We need the shank frame of a hydraulic prosthetic ankle, 800 a year. Measure from the ankle axis: x rearward, z up, y across.

- Ankle: a 10 mm shaft clamps the frame onto a journal 37.2 long. The foot's hub, 37 wide, turns between.
- Damper head: pivots at x 49.3, z 81.3 in two bushes, 17 mm outside and 8 deep, flanged on their inner side. The barrel between is 36.4 across.
- Leg connector: axis at x 12, seat at z 129, spigot 16 mm, four M6 screws from below on a 19 mm square.
- Controller: faces forward at x -4; M2 screws at y ±21.1, z 67.5 and 99.5.
- Charging board: lies at z 123, behind x 33.5, with M2 screws at x 38.5, y -6 and x 46.5, y -10. Its wires pass down through a bush in a 7 mm hole at x 43, y 13.5.
- A sensor lead crosses from inside to the outer side (-y) and is tied there.

The damper pushes with 8.3 kN, or 12 kN at full toe-down. The connector brings 187.5 N m. The cover, or housing, leaves 55 mm across at the damper head. Its four cross screws lie at x 34, z 113; x 67.5, z 83; x -12, z 58; and x -13.5, z 121. Beside the arms their bosses are 7.7 mm thick on the inner side (+y) and 4.9 mm on the outer, and the first screw's pass through the arms. Damp, -10 to 50 °C.

Foot and damper both sit between the supports, so the frame is a deck with two arms, in one piece without a joint in the load path. I mill it from 7075-T6: the profile from both sides, then the 37.2 mm gap with 4.2 mm corner radii for the cutter.

The arms are 5 mm thick. At the damper head they grow to 8 mm, to hold the bushes over their full depth: 12,000 / (2 × 17 × 8) = 44 MPa. In the arm itself a boss of 14 mm radius leaves 5.5 mm round each bush, and a haunch leads the thrust down into the arm. These bores are the most heavily worked spot in fatigue, and have to be tested. The bushes are pressed in from the gap, and a sharp inner edge could shave them, so the bores have a 0.4 mm lead-in at their inner mouths. A back-chamfering cutter reaches it through the bore.

The deck is 9 mm thick under the connector and steps down to a 3 mm shelf for the charging board. A window in each arm saves mass, and the sensor lead passes through the outer one. Two 3 mm holes below it take the cable tie. The arms' front edges carry the controller's M2 threads.

CAD program (build123d, mm):

```python
"""Yoke: the shank frame. Here the ankle axis lies at x -12, z 52; the brief measures from that axis."""

import math
from build123d import *

ANKLE_X, ANKLE_Z = -12, 52
CRANK, DAMPER_SLOPE, DAMPER_LENGTH = 32, 45, 115  # rod pivot ahead of the ankle, and from there to the upper pivot
ROD_PIVOT = (ANKLE_X - CRANK, ANKLE_Z)
TOP_PIVOT = (ROD_PIVOT[0] + DAMPER_LENGTH * math.cos(math.radians(DAMPER_SLOPE)), ANKLE_Z + DAMPER_LENGTH * math.sin(math.radians(DAMPER_SLOPE)))
CROSS_SCREWS = [(22, 165), (55.5, 135), (-24, 110), (-25.5, 173)]  # x, z; from the inner side, the first through the yoke
SPIGOT_D = 16
PYRAMID_SCREWS = 19
YOKE_GAP, YOKE_W, YOKE_HUB_W, YOKE_CORNER, PYRAMID_CLEAR_D = 37.2, 47.2, 53.2, 4.2, 6.6
YOKE_TOP, YOKE_DECK, YOKE_SHELF, YOKE_STEP_X, YOKE_FRONT, YOKE_NOSE, YOKE_REAR = 181, 172, 175, 21.5, -16, -21, 38
HUB_R, TOP_BOSS_R, TOP_HUB_R, LEAD_IN = 12.5, 14, 11, 0.4
YOKE_HAUNCH = [(46.5, 84.5, -20), (43, 121, 10)]  # leads the damper's thrust round the head bush, below the housing's rear screw
YOKE_OUTLINE = [(ANKLE_X, ANKLE_Z, HUB_R), *YOKE_HAUNCH, (*TOP_PIVOT, TOP_BOSS_R), (YOKE_REAR - 2, YOKE_TOP - 1, 1), (YOKE_NOSE + 1, YOKE_TOP - 1, 1),
                (YOKE_NOSE + 2, 176, 2), (YOKE_FRONT - 9, 165, -9), (YOKE_FRONT + 30, 112, 30), (-44, 82, -31)]
YOKE_WINDOW = [(0, 104, 6), (13, 135, 6), (10, 152, 6), (-1, 152, 6)]
PORT_WIRE_HOLE = (31, 13.5, 7)  # x, y, diameter
TIE_X, TIE_Z, TIE_PITCH, TIE_HOLE_D = 15, 86, 7, 3  # a cable tie through two holes in the outer arm holds the lead that crosses the ankle
HEAD_BUSH = (15, 17, 9, 23)
SHAFT_BORE = 10
MAIN_BOARD_Z, ARM_MIDDLE = 138.5, (YOKE_GAP + YOKE_W) / 4
MAIN_BOARD = ((-23.8, -23, 23.8, 23), 2, [(x, y) for x in (-ARM_MIDDLE, ARM_MIDDLE) for y in (-19, 13)])
PORT_BOARD = ((-11, -20, 12, 10), 7, [(-7, -6), (1, -10)])
PORT_BOARD_X = 33.5
UP = (Align.CENTER, Align.CENTER, Align.MIN)


def half_section(points):
    """Half a section through a round piece, from (diameter, z); a third figure is the radius of an arc from the point before."""
    with BuildSketch(Plane.XZ) as sketch:
        with BuildLine():
            for a, b in zip(points, [*points[1:], points[0]]):
                ends = (a[0] / 2, a[1]), (b[0] / 2, b[1])
                RadiusArc(*ends, b[2]) if len(b) > 2 else Line(*ends)
        make_face()
    return sketch.sketch


def outline(circles, plane=Plane.XY):
    """Arcs of the circles (x, y, radius) and the tangents between them."""
    tangents = []
    for (x0, y0, r0), (x1, y1, r1) in zip(circles, [*circles[1:], circles[0]]):
        turn = math.atan2(y1 - y0, x1 - x0) - math.asin((r1 - r0) / math.hypot(x1 - x0, y1 - y0))
        out = Vector(math.sin(turn), -math.cos(turn))
        tangents.append((Vector(x0, y0) + out * r0, Vector(x1, y1) + out * r1))
    with BuildSketch(plane) as sketch:
        with BuildLine():
            for (a, b), (c, _) in zip(tangents, [*tangents[1:], tangents[0]]):
                Line(a, b)
                if (c - b).length > 1e-6:
                    TangentArc(b, c, tangent=b - a)
        make_face()
    return sketch.sketch


def bore(d, z0, z1, at=(0, 0)):
    with Locations((*at, min(z0, z1))):
        Cylinder(d / 2, abs(z1 - z0), align=UP, mode=Mode.SUBTRACT)


def hole(at, along, d, depth):
    with Locations(Plane(at, z_dir=along)):
        Cylinder(d / 2, depth, align=UP, mode=Mode.SUBTRACT)


def seat_hole(at, along, d, depth):
    """A reamed or bored hole with a lead-in at its mouth."""
    revolve(Plane(at, z_dir=along) * half_section([(0, 0), (d + 2 * LEAD_IN, 0), (d, LEAD_IN), (d, depth), (0, depth)]), Axis(at, along), mode=Mode.SUBTRACT)


def tapped_hole(at, along, d, pitch, depth):
    """A blind thread, and the core drill's hole and point below it."""
    core, floor = d - pitch, depth + 1.5 * pitch
    section = half_section([(0, 0), (d, 0), (d, depth), (core, depth), (core, floor), (0, floor + 0.3 * core)])
    revolve(Plane(at, z_dir=along) * section, Axis(at, along), mode=Mode.SUBTRACT)


PYRAMID_HOLES = [(x * PYRAMID_SCREWS / 2, y * PYRAMID_SCREWS / 2) for x in (-1, 1) for y in (-1, 1)]
BOARD_TAP_DEPTH = 5
BOSS_HOLES = {-1: 5.2, 1: 8}  # in the outer and the inner arm, for the housing's bosses


def yoke_hub():
    with BuildSketch(Plane.XZ) as hub:
        with Locations(TOP_PIVOT):
            Circle(TOP_HUB_R)
    return hub.sketch


with BuildPart() as yoke:
    extrude(outline(YOKE_OUTLINE, Plane.XZ), YOKE_W / 2, both=True)
    extrude(yoke_hub(), YOKE_HUB_W / 2, both=True)
    extrude(outline(YOKE_WINDOW, Plane.XZ), YOKE_W, both=True, mode=Mode.SUBTRACT)
    with BuildSketch(Plane.YZ):
        with Locations((0, YOKE_DECK / 2)):
            RectangleRounded(YOKE_GAP, YOKE_DECK, YOKE_CORNER)
    extrude(amount=YOKE_DECK, both=True, mode=Mode.SUBTRACT)
    for side in (-1, 1):
        seat_hole((ANKLE_X, side * YOKE_W / 2, ANKLE_Z), (0, -side, 0), SHAFT_BORE, YOKE_W / 2)
        seat_hole((TOP_PIVOT[0], side * YOKE_GAP / 2, TOP_PIVOT[1]), (0, side, 0), HEAD_BUSH[1], YOKE_W / 2)  # the bushes go in from the gap
        hole((CROSS_SCREWS[0][0], 0, CROSS_SCREWS[0][1]), (0, side, 0), BOSS_HOLES[side], YOKE_W)
    with Locations((YOKE_STEP_X, 0, YOKE_SHELF)):
        Box(YOKE_W, 2 * YOKE_W, YOKE_W, align=(Align.MIN, Align.CENTER, Align.MIN), mode=Mode.SUBTRACT)
    seat_hole((0, 0, YOKE_TOP), (0, 0, -1), SPIGOT_D, YOKE_TOP - YOKE_DECK)
    for at in PYRAMID_HOLES:
        bore(PYRAMID_CLEAR_D, YOKE_DECK, YOKE_TOP, at)
    bore(PORT_WIRE_HOLE[2], YOKE_DECK - 3, YOKE_TOP, PORT_WIRE_HOLE[:2])
    for side in (-1, 1):
        hole((TIE_X + side * TIE_PITCH / 2, 0, TIE_Z), (0, -1, 0), TIE_HOLE_D, YOKE_W)
    for x, y in PORT_BOARD[2]:
        bore(2, YOKE_DECK, YOKE_TOP, (PORT_BOARD_X + x, y))
    for y, z in MAIN_BOARD[2]:
        tapped_hole((YOKE_FRONT, y, MAIN_BOARD_Z + z), (1, 0, 0), 2, 0.4, BOARD_TAP_DEPTH)

result = yoke.part
```
